This piece carries 7 kg of drives and switchgear over a platform's base, under a six-sided hood 434 mm inside its flats. From the middle (degrees, mm out), 15 mm spacers with M6 screws stand at 30°, 150° and 270°, 200 out, 95 either side. M4 feet: drives −30°/90°/210°, 143, spaced 36 × 162; supply 30°, 180, 141; relay 30°, 146, 112; terminals 30°, 112, 82; earth bar −30°, 97, 92; contactor 270°, 85, 70; filter 270°, 150, 88; resistor 150°, 178, 16 × 212; cable ties beside the drives, 203 out, 19.2 clockwise; earth screws at x −85, y −25 and 5. Six M3 card posts form a 120 × 90 grid about (0, 28). A 92 mm fan at 150°, 156 out, and a 7 mm hexagon post at (85, 12) rise through it. M4 hood screws enter at 30° and 150°, 90 either side, 8 mm above the base. Forty yearly, indoors.

A flat sheet would sag between its six screws and offer the hood nothing to screw to. I fold a 16 mm skirt down on each of six sides, which gives both stiffness and a fixing face. The skirts end 1 mm above the base.

At forty a year, laser cutting and a press brake need no tools of their own. Galvanised sheet of 2 mm gives a conducting surface for the earth screws. It is too thin for an M4 thread, so clinch nuts and standoffs carry every thread.

The two skirts that take the hood screws stand 0.1 mm inside the hood. The other four stand 3 mm off, so a welded hood drops on easily and is then pushed home. The skirts are 232 mm wide and leave the corners open, with nothing to weld.

The fan's opening is 96 mm square, 2 mm clear all round, and the post has a 12 mm hole. Holes close to the folds are drilled after bending, so they keep their shape.

The part in CadQuery (millimetres):

```python
"""Chassis. An upturned six-sided pan, with its top face on z = 0."""

import math
import cadquery as cq

CLEAR = {3: 3.4, 4: 4.5, 5: 5.5, 6: 6.6, 8: 9, 10: 11}
CLINCH = {3: 4.2, 4: 5.4}  # holes for self-clinching parts, which carry every thread in the sheet
SHEET, BEND_R = 2, 2
PAIRS = (-30, 90, 210)
BOX_FLATS = 438
SEAM = 0.1
BOX_INSIDE = BOX_FLATS / 2 - SHEET
HOOD_SCREWS = [(-90, 8), (90, 8)]
HOOD_PLAY = 3  # the hood is pushed home against two skirts of the chassis, and stands this far off the other four
CHASSIS_Z = 17
SKIRT = 16
SKIRT_W = 232
DRIVE_AT = 143
DRIVE_FEET = [(x, y) for x in (-18, 18) for y in (-81, 81)]
CARD_AT = (0, 28)
CARD_HOLES = [(x, y) for y in (-45, 45) for x in (-60, 0, 60)]
FAN_BAY = 150
FAN_R = 156
FAN_W = 92
FAN_PLAY = 2
RESISTOR_POSTS_APART = 16
EARTH_SCREWS = [(-85, -25), (-85, 5)]  # for the incoming earth core, and for the wire that goes on to the earth bar
EARTH_POST_AT = (85, 12)
EARTH_POST_HOLE = 12
STRAP_AT = (203, -19.2)
STRAP_POST_D = 7.1


def polar(radius, angle):
    return radius * math.cos(math.radians(angle)), radius * math.sin(math.radians(angle))


def ring(diameter, count, start=0, centre=(0, 0)):
    """Points spaced evenly on a bolt circle."""
    return [(centre[0] + x, centre[1] + y) for x, y in (polar(diameter / 2, start + 360 * k / count) for k in range(count))]


def corners(width, height, centre=(0, 0)):
    return [(centre[0] + x * width / 2, centre[1] + y * height / 2) for x, y in ((1, 1), (-1, 1), (-1, -1), (1, -1))]


def turned_by(angle, point):
    x, y = polar(1, angle)
    return point[0] * x - point[1] * y, point[0] * y + point[1] * x


PLAIN_WALLS, FRONT = (30, 150), 270
CHASSIS_BOLTS = [turned_by(a, (200, y)) for a in (*PLAIN_WALLS, FRONT) for y in (-95, 95)]
SKIRTS = {a: BOX_INSIDE - (SEAM if a in PLAIN_WALLS else HOOD_PLAY) for a in range(30, 360, 60)}  # how far each skirt's outer face is from the middle
GEAR = {"supply": (30, 180, (30, 129, 97), 141, 6), "relay": (30, 146, (23, 100, 100), 112, 11), "terminals": (30, 112, (24, 70, 26), 82, 6), "earth": (-30, 97, (18, 80, 12), 92, 10),
        "resistor": (FAN_BAY, 178, (40, 200, 80), 212, 4), "contactor": (FRONT, 85, (45, 58, 75), 70, 6), "filter": (FRONT, 150, (40, 76, 35), 88, 6)}
GEAR_FEET = {name: corners(RESISTOR_POSTS_APART, span) if name == "resistor" else ring(span, 2, 90) for name, (*_, span, _) in GEAR.items()}
GEAR_TAPS = {name: [turned_by(a, (r + x, y)) for x, y in GEAR_FEET[name]] for name, (a, r, *_) in GEAR.items()}
DRIVE_TAPS = [turned_by(a, (DRIVE_AT + x, y)) for a in PAIRS for x, y in DRIVE_FEET]
UNIT_TAPS = [*DRIVE_TAPS, *[p for name, taps in GEAR_TAPS.items() if name != "resistor" for p in taps]]
CHASSIS_NUTS = [*UNIT_TAPS, *GEAR_TAPS["resistor"], *EARTH_SCREWS]
CARD_POSTS = [(CARD_AT[0] + x, CARD_AT[1] + y) for x, y in CARD_HOLES]
STRAP_POSTS = [turned_by(a, STRAP_AT) for a in PAIRS]
SKIRT_HOLES = [(x, y - CHASSIS_Z) for x, y in HOOD_SCREWS]


def drilled(body, diameter, points):
    tools = cq.Workplane("XY").pushPoints(points).circle(diameter / 2).extrude(-SHEET)
    return body.cut(tools)


FOLD = BEND_R + SHEET  # from a skirt's outer face to where its bend begins


def chassis_deck():
    """The flat between the bends, with the opening that the fan stands in."""
    outline = []
    for a, reach in SKIRTS.items():
        here, following = reach - FOLD, SKIRTS[(a + 60) % 360] - FOLD
        outline.append(turned_by(a, (here, (following - here / 2) / math.sin(math.radians(60)))))
    opening = (
        cq.Workplane("XY")
        .rect(FAN_W + 2 * FAN_PLAY, FAN_W + 2 * FAN_PLAY)
        .extrude(-SHEET)
        .edges("|Z")
        .fillet(4)
        .translate((FAN_R, 0, 0))
        .rotate((0, 0, 0), (0, 0, 1), FAN_BAY)
    )
    return cq.Workplane("XY").polyline(outline).close().extrude(-SHEET).cut(opening)


outer, inner = polar(FOLD, 45), polar(BEND_R, 45)
skirt = (
    cq.Workplane("XZ")
    .moveTo(0, -SKIRT)
    .lineTo(0, -FOLD)
    .threePointArc((outer[0] - FOLD, outer[1] - FOLD), (-FOLD, 0))
    .lineTo(-FOLD, -SHEET)
    .threePointArc((inner[0] - FOLD, inner[1] - FOLD), (-SHEET, -FOLD))
    .lineTo(-SHEET, -SKIRT)
    .close()
    .extrude(SKIRT_W / 2, both=True)
)
screwed_skirt = skirt.cut(cq.Workplane("YZ").pushPoints(SKIRT_HOLES).circle(CLINCH[4] / 2).extrude(-SHEET))

chassis = chassis_deck()
for a, reach in SKIRTS.items():
    side = screwed_skirt if a in PLAIN_WALLS else skirt
    chassis = chassis.union(side.translate((reach, 0, 0)).rotate((0, 0, 0), (0, 0, 1), a))
chassis = drilled(chassis, CLINCH[4], CHASSIS_NUTS)
chassis = drilled(chassis, CLEAR[6], CHASSIS_BOLTS)
chassis = drilled(chassis, CLINCH[3], CARD_POSTS)
chassis = drilled(chassis, STRAP_POST_D, STRAP_POSTS)
chassis = drilled(chassis, EARTH_POST_HOLE, [EARTH_POST_AT])

result = chassis
```
